The neutral of a pole-mounted 400 V transformer has to be tied to the steel earth strip that runs down the nearby pole.

Datum: the axis of the neutral bushing's stem, at the seat for this part.

- Stem: vertical, M12, brass. The load cable's lug and a spring washer lie under the seat; a brass nut goes on top.
- Earth strip: vertical mild steel, 50.8 mm wide, its centre line 914.5 mm along from the stem. Its flat face is parallel to that direction and 15 mm to one side of the stem. It continues well above and below the seat, and may be welded to.
- Movement: the pole sways in wind. The stem stands in porcelain and must not be pulled hard.
- Current: in normal use only a share of the neutral's unbalanced load current, since the neutral is earthed a second time in the switch cabinet; up to 2.3 kA in a fault, for about a second.
- Weather: outdoors, -25 to +40 °C.
- Yearly number: 200.

Earth strip and strap are joined by welding, so the strap is mild steel as well, bent from 25.4 x 4 mm bar. A fault gives 2,300 A / 102 mm² = 23 A/mm², which warms steel by roughly 20 K in a second.

A straight bar would be the shortest way, but it would hand every movement of the pole to the porcelain: 210,000 x 102 / 940 = 23 kN per millimetre. The strap therefore runs level to the earth strip's near edge, turns down 150 mm and only then crosses the strip. The upright piece bends, and the force falls to at most about 12 x 210,000 x 136 / 150³ = 100 N per millimetre.

The last leg is as long as the earth strip is wide. It lies with its edge against the strip's face, where it is welded.

The eye has a 13.5 mm hole for the M12 stem and is tinned, because it must conduct against brass outdoors. The rest is painted.

The model, in CadQuery:

```python
"""Neutral strap."""

import cadquery as cq

IN = 25.4
FLAT_T = 4  # thickness of the strap
METRIC = {
    5: (8, 3.5, 4.7, 5.3, 10, 1, 5.5),
    6: (10, 4, 5.2, 6.4, 12, 1.6, 6.6),
    8: (13, 5.3, 6.8, 8.4, 16, 1.6, 9),
    10: (16, 6.4, 8.4, 10.5, 20, 2, 11),
    12: (18, 7.5, 10.8, 13, 24, 2.5, 13.5),
    16: (24, 10, 14.8, 17, 30, 3, 17),
}
CLEAR = {d: row[6] for d, row in METRIC.items()}
POLE_SPAN = 2200
BAR_W = 2 * IN
STRAP_W = IN
STRIP_Y = POLE_SPAN / 2 + 62
LV_BUSHINGS = [(125, 165 * k) for k in (-1.5, -0.5, 0.5, 1.5)]
NEUTRAL_DROP = 150  # the neutral's strap turns down so far at the pole, and gives as that sways

# Its eye is tinned and left unpainted; only its toe is welded to the pole's strip
heel, toe = (STRIP_Y + y - LV_BUSHINGS[-1][1] for y in (-BAR_W / 2, BAR_W / 2))
inner = 12  # bend radii
outer = inner + FLAT_T
half = FLAT_T / 2

result = (
    cq.Workplane("XZ")
    .moveTo(-18, FLAT_T)
    .hLineTo(heel - half - inner)
    .tangentArcPoint((outer, -outer))
    .vLineTo(-NEUTRAL_DROP + half + inner)
    .tangentArcPoint((inner, -inner))
    .hLineTo(toe)
    .vLine(-FLAT_T)
    .hLineTo(heel + half + inner)
    .tangentArcPoint((-outer, outer))
    .vLineTo(-inner)
    .tangentArcPoint((-inner, inner))
    .hLineTo(-18)
    .close()
    .extrude(STRAP_W / 2, both=True)
    .faces(">Z")
    .workplane(origin=(0, 0, FLAT_T))
    .hole(CLEAR[12])
)
```
